Stiffen the avionics hatch of a survey drone. The hatch is a thin curved cover, 1.2 mm thick, held only by one turning catch at the front of its crown and one at the rear. Without help its flanks would spread and leave the seal.

Take y aft from the nose datum and z up from the floor, in mm. The edge of the hatch's opening in side view follows (842, 420), (850, 352), (1,108, 326), (1,134, 400), with both lower corners rounded to 16; the hatch itself ends 0.7 inside it. Half width, widest height and crown are 99, 273, 381 at y 920 and 77, 286, 367 at y 1,070.

Below the hatch a ledge reaches 9 mm inside the opening's edge, all round, and carries a sponge seal. A satellite receiver stands under the hatch from y 1,053 to 1,103, with its top at z 331; it must see the sky. Air lifts the hatch with about 25 N. Quantity: 150 a year.

The catches press only on the crown, but the seal needs pressure along both sides. The frame has to carry it there, follow a curved skin and let radio through. Sintered nylon does all three, without a mould for 150 pieces.

A rim 1.8 mm wide and 5 mm deep runs round the hatch. It starts 10.5 mm inside the opening's edge, so it passes the 9 mm ledge with 1.5 mm to spare. Five cross webs, 58 mm apart and 1.2 mm thick, tie the flanks together. Each fills the arch from the rim's level to the crown, about 23 to 25 mm at the middle. That depth makes a thin web stiff against spreading.

The web over the receiver ends about 7 mm above it. The outer faces lie 0.15 mm inside the skin, which leaves room for glue.

CAD program (CadQuery, mm):

```python
"""Hatch frame. Bonded in the deck hatch: its ribs keep the flanks from spreading, and its rim carries the catches' pressure on to the seal along the sills.
It is drawn standing on the sill: the origin lies at the brief's y 850, z 352; Y runs aft along the sill, which falls 5.8 degrees, and Z points out of the cabin, square to it."""

import math
import cadquery as cq

WALL = 1.2  # fuselage, hatches, tail cone and booms
BOND = 0.15  # glue line
FUSELAGE = ((6, 9, 223, 241, 232, 2, 2), (40, 34, 208, 279, 231, 2, 2.2), (100, 65, 190, 319, 229, 2.1, 2.3),
            (200, 100, 172, 358, 230, 2.2, 2.4), (320, 123, 166, 385, 235, 2.3, 2.5), (450, 130, 168, 398, 243, 2.3, 2.5),
            (600, 127, 176, 399, 251, 2.3, 2.5), (760, 117, 186, 392, 261, 2.3, 2.5), (920, 99, 199, 381, 273, 2.3, 2.5),
            (1070, 77, 216, 367, 286, 2.2, 2.3), (1220, 58, 236, 353, 295, 2.1, 2.1), (1400, 44, 254, 342, 298, 2, 2),
            (1600, 37, 264, 338, 301, 2, 2), (1765, 34, 268, 336, 302, 2, 2))
DECK_HATCH = ((842, 420), (850, 352), (1108, 326), (1134, 400))
HATCH_CORNER = 16
HATCH_RIM, HATCH_RIBS = ((10.5, 12.3), 5), range(864, 1097, 58)  # the deck hatch's frame: across its edge, and depth; places of its ribs


def spot(place, x=0, y=0, z=0):
    return cq.Vector(*(place * cq.Location((x, y, z))).toTuple()[0])


def running_length(points):
    """The distance along a line of points, at each of them."""
    run = [0]
    for a, b in zip(points, points[1:]):
        run.append(run[-1] + math.dist(a, b))
    return run


def interval(marks, s):
    """Which of the intervals between rising marks holds s."""
    return min(max(sum(mark <= s for mark in marks) - 1, 0), len(marks) - 2)


def fair(rows):
    """Natural cubic splines through a table of lines: the knots, and the row at any place between them."""
    knots = running_length([line[:2] for line in rows])
    steps, count, bends = [b - a for a, b in zip(knots, knots[1:])], len(rows), []
    for column in zip(*rows):
        lead, rest, m = [0] * count, [0] * count, [0] * count
        for i in range(1, count - 1):
            pivot = 2 * (steps[i - 1] + steps[i]) - steps[i - 1] * lead[i - 1]
            kink = (column[i + 1] - column[i]) / steps[i] - (column[i] - column[i - 1]) / steps[i - 1]
            lead[i], rest[i] = steps[i] / pivot, (6 * kink - steps[i - 1] * rest[i - 1]) / pivot
        for i in range(count - 2, 0, -1):
            m[i] = rest[i] - lead[i] * m[i + 1]
        bends.append(m)

    def row(s):
        i = interval(knots, s)
        b = (s - knots[i]) / steps[i]
        a = 1 - b
        return [a * p + b * q + ((a ** 3 - a) * m[i] + (b ** 3 - b) * m[i + 1]) * steps[i] ** 2 / 6 for p, q, m in zip(rows[i], rows[i + 1], bends)]
    return knots, row


knots, row = fair(FUSELAGE)


def solve(rising, target, low, high):
    for _ in range(26):
        middle = (low + high) / 2
        low, high = (middle, high) if rising(middle) < target else (low, middle)
    return (low + high) / 2


def station(y):
    return solve(lambda s: row(s)[0], y, -8, knots[-1] + 8)


def surface(s, t):
    y, half, belly, crown, widest, above, below = row(s)
    c, u = math.cos(t), math.sin(t)
    n, high = (above, crown - widest) if u > 0 else (below, widest - belly)
    r = (abs(c) ** n + abs(u) ** n) ** (-1 / n)
    return half * r * c, y, widest + high * r * u


def skin_point(y, t, inset):
    """The point at y that lies inset under the skin, at angle t above the widest line."""
    s = station(y)
    for _ in range(4):
        p = surface(s, t)
        a = [(q - o) / 0.01 for q, o in zip(surface(s + 0.01, t), p)]
        b = [q - o for q, o in zip(surface(s, t + 0.001), surface(s, t - 0.001))]
        n = (a[1] * b[2] - a[2] * b[1], a[2] * b[0] - a[0] * b[2], a[0] * b[1] - a[1] * b[0])
        n = [v / math.hypot(*n) for v in n]
        s += (y - p[1] + inset * n[1]) / a[1]
    return p[0] - inset * n[0], y, p[2] - inset * n[2]


def ring_points(y, inset):
    """Forty points at even steps round the section, from its right-hand side."""
    turns = [math.pi * (k / 120 - 0.5) for k in range(121)]
    middle = station(y)
    run = running_length([surface(middle, t) for t in turns])
    half = []
    for k in range(21):
        s = run[-1] * k / 20
        i = interval(run, s)
        half.append(skin_point(y, turns[i] + math.pi / 120 * (s - run[i]) / (run[i + 1] - run[i]), inset))
    points = half + [(-x, y, z) for x, _, z in half[-2:0:-1]]
    return points[30:] + points[:30]


def ring(points):
    edge = cq.Edge.makeSpline([cq.Vector(*p) for p in points], periodic=True, parameters=list(range(len(points) + 1)))
    return cq.Wire.assembleEdges([edge])


def hull(y0, y1, inset):
    """The solid inside the skin, less inset, from y0 to y1."""
    first, last = station(y0), station(y1)
    marks = [first, *(k for k in knots if first + 9 < k < last - 9), last]
    parts = [max(3, math.ceil((b - a) / 60)) for a, b in zip(marks, marks[1:])]
    places = [row(a + (b - a) * k / n)[0] for a, b, n in zip(marks, marks[1:], parts) for k in range(n)]
    return cq.Solid.makeLoft([ring(ring_points(y, inset)) for y in (y0, *places[1:], y1)])


LINING = WALL + BOND


def sill_at(outline):
    """Frame of a hatch's sill: Y along it, Z out of the cabin."""
    (y0, z0), (y1, z1) = outline[1:3]
    return cq.Location((0, y0, z0), (1, 0, 0), math.degrees(math.atan2(z1 - z0, y1 - y0)))


def hatch_view(outline, gap):
    """A hatch's side view, less gap all round, carried across the aircraft."""
    return (
        cq.Workplane("YZ", origin=(-400, 0, 0))
        .polyline([*outline, (outline[0][0], 450)]).close()
        .offset2D(-gap, "intersection")
        .extrude(800)
        .edges("|X").sort(lambda e: e.Center().z)[:2]  # the two corners at the sill
        .fillet(HATCH_CORNER - gap)
    )


def hatch_span(outline):
    return outline[0][0], outline[3][0] + 10


def edge_band(outline, across):
    """What lies between two lines that run round a hatch's edge."""
    outer, inner = (hatch_view(outline, gap) for gap in across)
    return outer.cut(inner)


(y0, y1), (across, depth), into = hatch_span(DECK_HATCH), HATCH_RIM, sill_at(DECK_HATCH).inverse
rim = edge_band(DECK_HATCH, across).cut(cq.Workplane(obj=hull(y0 - 1, y1 + 1, LINING + depth)))
frame = cq.Workplane(obj=rim.val().moved(into))
for y in HATCH_RIBS:
    rib = cq.Workplane("XY", origin=(0, spot(into, 0, y, 350).y, across[0])).box(200, 1.2, 100 - across[0], centered=(True, True, False))
    frame = frame.union(rib)
frame = frame.intersect(cq.Workplane(obj=hull(y0, y1, LINING).moved(into)))

result = frame
```
